Job: carry a servo motor's rotor and drive a strain-wave gear, at 3,000 rpm and up to 1.4 N m.

Positions run from the gear end, in mm:
- 0–10: wave generator, 19 mm D-bore, its flat 8.92 from the axis
- 18.5–22.5: lip seal for a 20 mm shaft
- 27–34: ball bearing 20 × 32 × 7, slid on from the gear end
- 41.5–60.5: rotor, 24 mm bore, bonded, from the other end
- 68–75: second bearing, the same size, which locates the shaft
- 75–87: brake hub, 19 mm D-bore, same flat
- 87–91.5: ring nut M17 × 0.75, which clamps hub and bearing
- 92: next part begins

A 12 mm tube turns slowly through the middle. A 16 mm seal, 3 mm wide, sits between it and the shaft at the gear end. The wave generator must run true. Gear grease at one end, dry brake at the other. 4,500 a year.

Everything on this shaft must share one axis. I turn it from 42CrMo4, harden it for the seal's track, and grind all outer seats in one holding.

A 14 mm bore clears the 12 mm tube by 1 mm all round, and opens to 16 mm at the gear end for the inner seal. Torque hardly matters: 1.4 N m on the 19/16 mm ring gives about 2 MPa before the flat is counted. The thinnest wall is 0.9 mm, where the gear's flat passes over the seal's seat.

Diameters step up from both ends to a 26 mm collar, against which the rotor stops. The seal's track is ground to 19.9 mm, so the front bearing slides over it without scratching it. A 15° cone leads the seal's lip onto its track, and a slighter one leads the bearing onto its seat.

Shoulders of 23.2 mm stop both bearings' inner rings. Flats 8.9 mm from the axis drive the wave generator and the brake hub, so the nut only clamps. A relief groove ends its thread.

The part in CadQuery (millimetres):

```python
"""Large motor shaft. Its gear end lies at z = 1, so each z is 1 more than the position in the brief."""

import math
import cadquery as cq

EDGE = 0.5  # lead-in on pilots, seats and shaft ends
BORE_EDGE = 0.3
SLIP = 0.015
BOND = 0.02
SNUG = 0.005
TIGHT = 0.015
WAVE_Z, WAVE_L = 1, 10  # wave generator
SHAFT_BORE_R, SHAFT_END_R, JOURNAL_R, ROTOR_SEAT_R, SHAFT_COLLAR_R, SHAFT_FLAT = 7, 9.5, 10, 12, 13, 8.9
RING_NUT_D = 17
RELIEF_R = 7.95
RELIEF_W = 1.3
SEAL_Z = 19.5
SEAL_W = 4
TRACK_R = 9.95
SEAL_CONE = 15
TUBE_SEAL_R, TUBE_SEAL_W = 8, 3  # shaft seal 12 x 16 x 3, between motor shaft and centre tube
BRAKE_L = 12
ENCODER_T = 4.5

ring_z = 36
stack, end_turns = 19, 5.5
bearing_w, split_r = 7, 11.9  # 6804

front_bearing_z = ring_z - 1 - bearing_w
stator_z = ring_z + 1
stack_z = stator_z + end_turns
bulkhead_z = stack_z + stack + end_turns + 1
rear_bearing_z = bulkhead_z + 1
brake_z = rear_bearing_z + bearing_w
plate_z = brake_z + BRAKE_L + ENCODER_T + 0.5

# The ground lengths of the motor shaft: wave generator, seal and front bearing, each with its lead-in cone; rotor; rear bearing and brake hub.
wave, journal, rotor, hub = SHAFT_END_R + TIGHT, JOURNAL_R + SNUG, ROTOR_SEAT_R - BOND, SHAFT_END_R - SLIP
cone, track_end = WAVE_Z + WAVE_L, SEAL_Z + SEAL_W + 1
cone_end = cone + (TRACK_R - wave) / math.tan(math.radians(SEAL_CONE))

shoulder, behind, end = split_r - 0.3, front_bearing_z + bearing_w, plate_z - 0.5
relief_end = brake_z + BRAKE_L - 0.2
tube_seal_end = WAVE_Z + TUBE_SEAL_W + EDGE

# The half section (r, z) of the shaft, to revolve about z.
shaft_outline = [
    (wave - EDGE, WAVE_Z),
    (wave, WAVE_Z + EDGE),
    (wave, cone),
    (TRACK_R, cone_end),
    (TRACK_R, track_end),
    (journal, track_end + 1),
    (journal, behind),
    (shoulder, behind),
    (shoulder, behind + 1.5),
    (SHAFT_COLLAR_R, behind + 1.5),
    (SHAFT_COLLAR_R, stack_z),
    (rotor, stack_z),
    (rotor, stack_z + stack),
    (shoulder, stack_z + stack),
    (shoulder, rear_bearing_z),
    (journal, rear_bearing_z),
    (journal, brake_z - 0.7),
    (journal - 0.2, brake_z - 0.2),
    (hub, brake_z - 0.2),
    (hub, relief_end),
    (RING_NUT_D / 2, relief_end),
    (RING_NUT_D / 2, end - EDGE),
    (RING_NUT_D / 2 - EDGE, end),
    (SHAFT_BORE_R + BORE_EDGE, end),
    (SHAFT_BORE_R, end - BORE_EDGE),
    (SHAFT_BORE_R, tube_seal_end),
    (TUBE_SEAL_R, tube_seal_end),
    (TUBE_SEAL_R, WAVE_Z + BORE_EDGE),
    (TUBE_SEAL_R + BORE_EDGE, WAVE_Z),
]
shaft = cq.Workplane("XZ").polyline(shaft_outline).close().revolve(360, (0, 0), (0, 1))

# The groove at the end of the ring nut's thread, under the brake hub.
shaft_relief = (
    cq.Workplane("XY", origin=(0, 0, relief_end - RELIEF_W))
    .circle(SHAFT_END_R)
    .circle(RELIEF_R)
    .extrude(RELIEF_W)
)
shaft = shaft.cut(shaft_relief)

# From and to: a flat drives the wave generator, which stops on its end; another drives the brake's hub.
shaft_flats = (WAVE_Z, WAVE_Z + WAVE_L - 1), (brake_z + 1, brake_z + BRAKE_L)
for low, high in shaft_flats:
    flat = cq.Workplane("XY", origin=(SHAFT_FLAT + 1, 0, low)).box(2, 10, high - low, centered=(True, True, False))
    shaft = shaft.cut(flat)

result = shaft
```
